Two equal jaws clamp an actuator's foot plate to the neck of a valve. Design one; with two per valve we buy 6,000 a year.

Heights are from the top of the foot plate, on which the jaws lie. A round brass post rises through it. The post has a 23 mm groove up to 9.5 mm, then a cone at 60° to the horizontal that widens to 30 mm at 15.6, then a 34 mm collar. Drawn together, the jaws must wedge under that cone, pull the post up and press the plate down. They must hold at any angle about the post.

Two M6 x 55 screws pull the pair together, 24.5 mm either side of the axis and 8.5 mm up, at about 5 kN each. A 2 mm strap, 66 x 15 mm, lies under their heads, and the nuts bear on the opposite jaw. The actuator tries to lift off with up to 4,500 N.

The actuator's columns begin 50 mm from the axis, in line with the screws' spacing. The site is damp.

The screws press each jaw inward with 10 kN. On a 60° cone the pair then lifts the post with 2 × 10 / tan 60° = 11.5 kN without friction, and about 7 kN with it. Both exceed 4,500 N.

That force bends the jaw between its screws. Each pulls about 18 mm outside the middle of the bearing, so 5,000 N give 90 N m. Counting only the section of full depth, 9 mm by 10.4 mm high, the stress is about 640 N/mm². Plain stainless would yield, so I use 42CrMo4, quenched and tempered to about 32 HRC and zinc-plated against the damp.

Investment casting forms the half-round tooth, its conical flank and the bolt holes without milling.

The tooth has 12 mm radius against the groove's 11.5, and the jaws start 1 mm apart. Each can therefore close by 0.5 mm to take up tolerances. A recess of 17.5 mm radius clears the collar. The flat back seats the strap or the nuts.

The model, in OpenSCAD:

```openscad
// Jaw. Half of the neck clamp. Two M6 at 6 N m pull the insert, the brass post, up with 7 to 12 kN.

$fn = 192;

INSERT_D = 34;
GROOVE_D = 23;
GROOVE_TOP = 19.5;
WEDGE_D = 30;
WEDGE = 60;
FOOT_T = 10;
JAW_X = 21;
JAW_R = 40;
JAW_H = 17;
JAW_GAP = 1;
JAW_BOLT_Y = 24.5;
JAW_HOLE = 7;
JAW_TAKE_UP = 0.5;

corner_r = 1;
recess_r = 0.6;
eps = 0.01;

// The point of the insert's cone at this radius. Like GROOVE_TOP, its height is from the
// underside of the foot plate; the jaw itself stands on the plate's top, FOOT_T higher.
function wedge(r) = [r, GROOVE_TOP + (r - GROOVE_D / 2) * tan(WEDGE)];

tooth = GROOVE_D / 2 + JAW_TAKE_UP;
recess = INSERT_D / 2 + JAW_TAKE_UP;
flank = [for (r = [tooth, WEDGE_D / 2 - JAW_TAKE_UP]) wedge(r) - [0, FOOT_T]];

module plan() {
    intersection() {
        // Only the corners on the outer flat are rounded.
        offset(r = corner_r)
            intersection() {
                circle(JAW_R - corner_r);
                translate([-2 * JAW_R + JAW_X - corner_r, -JAW_R])
                    square(2 * JAW_R);
            }
        translate([JAW_GAP / 2, -1.5 * JAW_R])
            square([JAW_X, 3 * JAW_R]);
    }
}

// Room for the insert: the bore, the wedge and the recess above it.
module seat() {
    rotate_extrude()
        polygon(concat(
            [[0, -eps], [tooth, -eps]],
            flank,
            [for (a = [-90:7.5:0])
                [recess - recess_r, flank[1][1] + recess_r] + recess_r * [cos(a), sin(a)]],
            [[recess, JAW_H + eps], [0, JAW_H + eps]]
        ));
}

module jaw() {
    difference() {
        linear_extrude(JAW_H) plan();
        seat();
        for (y = [-JAW_BOLT_Y - 1, JAW_BOLT_Y + 1])
            translate([0, y, JAW_H])
                cube([9, 12, 4], center = true);
        for (y = [-JAW_BOLT_Y, JAW_BOLT_Y])
            translate([0, y, JAW_H / 2])
                rotate([0, 90, 0])
                    cylinder(d = JAW_HOLE, h = JAW_X + 1);
    }
}

jaw();
```
